A handwheel on the side of the milling head feeds the spindle down through a pair of small bevel gears. This shaft joins the wheel to the first gear. All places count outward from the point where the two gears' axes cross.

- Bevel gear: 14 mm bore, from 17 to 34 mm, with a 4 mm cross hole at 28.5 mm. The other gear turns just inside, so nothing may stand out of the bore there.
- Bearing bush: 22 mm bore, from 34 to 122 mm.
- Graduated dial: 22 mm bore, up to 145 mm.
- Handwheel: hub from 145 to 173 mm, 18 mm bore with a 6 mm keyway. A 4 mm washer and an M12 lock nut, 15 mm high, clamp it.

The handle is 90 mm from the axis; allow for a pull of 200 N. The shaft turns by hand only, with some grease. 300 a year.

I let the shaft step down from the middle. Its 22 mm part carries the bush and the dial, and both ends are thinner: gear from one side, bush, dial and wheel from the other.

The handwheel's seat is 18 mm thick and 27.5 mm long, half a millimetre shorter than the hub. So the nut clamps the hub against the shoulder, and not the washer against the shaft. A 20 mm keyseat passes on the torque. Behind it, a 9.4 mm neck lets the M12 thread run out.

The gear sits on a 14 mm end that finishes level with its face. A 4 mm cross pin holds it both ways. This drilled section is the weakest that carries the torque: 200 N x 90 mm = 18 N m, and 18 000 / 396 gives about 45 MPa. Plain C45 carries that without hardening.

Every surface but the keyseat and the pin hole is round, so the shaft is turned from bar.

The part in CadQuery (millimetres):

```python
"""Quill wheel shaft."""

from math import atan2, ceil, cos, sin
import cadquery as cq


def key_size(d):
    """DIN 6885: width, height and depth in the shaft."""
    return next(size for most, size in KEYS if d <= most)


def toe_face(size, mate=None):
    """From a bevel gear's apex to its small end's face; mate: the other gear's teeth, unless the two are equal."""
    module, teeth, face = size[:3]
    mate = mate or teeth
    cone = atan2(teeth, mate)
    return ceil((module * mate / 2 - face * cos(cone)) * (1 + 4.4 * sin(cone) / mate))


def stepped(steps, start=0, edge=0.5):
    """Turns steps of (diameter, z at which it ends) from z = start, with both ends chamfered."""
    profile, z = [], start
    for d, end in steps:
        profile += [(d / 2, z), (d / 2, end)]
        z = end
    first, last = steps[0][0] / 2, steps[-1][0] / 2
    points = [(0, start), (first - edge, start), (first, start + edge), *profile[1:-1], (last, z - edge), (last - edge, z), (0, z)]
    return cq.Workplane("XZ").polyline(points).close().revolve(360, (0, 0), (0, 1))


RUN = 0.05
KEYS = [(17, (5, 5, 3)), (22, (6, 6, 3.5)), (30, (8, 7, 4)), (38, (10, 8, 5))]  # DIN 6885, by largest shaft
WHEEL_SEAT = 28
WHEEL_THREAD = 21
SMALL_MITRE = (2, 20, 8, 26, 34)
MITRE_BORE = 14
MITRE_PIN_Z = 28.5
QUILL_WHEEL_X = 145
seat = QUILL_WHEEL_X

shaft = stepped(
    [
        (MITRE_BORE - 0.02, SMALL_MITRE[4]),
        (22 - RUN, seat),
        (18 - 0.02, seat + WHEEL_SEAT - 0.5),
        (9.4, seat + WHEEL_SEAT + 2.5),
        (12, seat + WHEEL_SEAT + WHEEL_THREAD),
    ],
    start=toe_face(SMALL_MITRE),
)

pin_hole = cq.Workplane("YZ").center(0, MITRE_PIN_Z).circle(4 / 2).extrude(10, both=True)

width, _, sunk = key_size(18)
keyseat = (
    cq.Workplane("YZ", origin=(18 / 2 - sunk, 0, seat + WHEEL_SEAT / 2))
    .slot2D(20, width, 90)
    .extrude(10)
)

result = shaft.cut(pin_hole).cut(keyseat)
```
